- Task: stiffen the thin tray of an orbital shaker, so that a full load does not start to sway between 700 and 2,200 rpm.
- The tray is 2.5 mm aluminium sheet, flat over 269 x 301 mm inside its bends. Its four edges are turned up into rims, 13 mm high from the tray's underside. Datum: the centre of its top face, in mm.
- Screw heads on the tray, which must stay within reach from above: 10.5 across and 3.3 high at (±100, -104) and (±52, 104); 7.6 across and 2.2 high at (±13.8, ±13.8).
- Countersunk M3 screws lie flush with the tray's top face at (±128.5, ±110) and (±89.5, ±146). They are tightened before anything is laid on the tray, and may be covered.
- Collars of 13 mm diameter stand at (±123.5, ±144).
- A 25 mm hole in the tray's middle opens onto a bearing. Leaked liquid must not run in.
- A loose 15 mm foam pad lies on top.
- Load: 2.9 kg of plates pull sideways with 277 N, about 75 mm above the tray. Each added 100 g of moving mass pulls with another 9.5 N.
- Detergent, 70% ethanol, 4 to 40 °C.
- Yearly need: 2,000.

Stiffness grows with the cube of thickness, so I bond a 3 mm plate to the 2.5 mm tray. Together they bend as one 5.5 mm sheet, (5.5 / 2.5)³ = 10.6 times as stiff as the tray's flat sheet alone. Laid in loose, the plate would bring only (2.5³ + 3³) / 2.5³ = 2.7 times. The tray as a whole gains less, because its rims already stiffen it: over its full width, the second moment of area grows from about 2,900 to 5,500 mm⁴, 1.9 times. Whether this keeps the sway above 2,200 rpm must be tested.

Aluminium 5052 matches the tray, so heat does not strain the bond. The plate weighs about 0.6 kg. It is flat, so laser cutting gives the whole shape; it is then anodised.

At 268 x 300 mm it lies 0.5 mm inside the tray's bends. The corners are cut away and pass the collars at 7.5 mm.

Eight 12 mm holes leave the screws within reach. The larger heads stand 0.3 mm proud, which the foam takes up. There is no hole in the middle: the plate closes the opening over the bearing, and the nearest screw holes stay 1 mm outside its edge.

The part in build123d (millimetres):

```python
"""Tray plate. The screw heads lie in its holes."""

from build123d import *

CORNERS = [(-1, -1), (1, -1), (1, 1), (-1, 1)]  # from the front left, anticlockwise
IDLERS = [(-100, -104), (100, -104), (52, 104), (-52, 104)]
BOSS_SCREWS = [(13.8 * a, 13.8 * b) for a, b in CORNERS]
PAD_W = 272
PAD_L = 304
PAD_NOTCH = (81, 130)
PLATE_T = 3
t = PLATE_T
over = -4
holes = IDLERS + BOSS_SCREWS

with BuildPart() as sheet:
    with BuildSketch() as plan:
        Rectangle(PAD_W + over, 2 * PAD_NOTCH[1])
        Rectangle(2 * PAD_NOTCH[0], PAD_L + over)
        fillet(plan.vertices(), 3)
        for place in holes:
            with Locations(place):
                Circle(6, mode=Mode.SUBTRACT)
    extrude(amount=t)

result = sheet.part
```
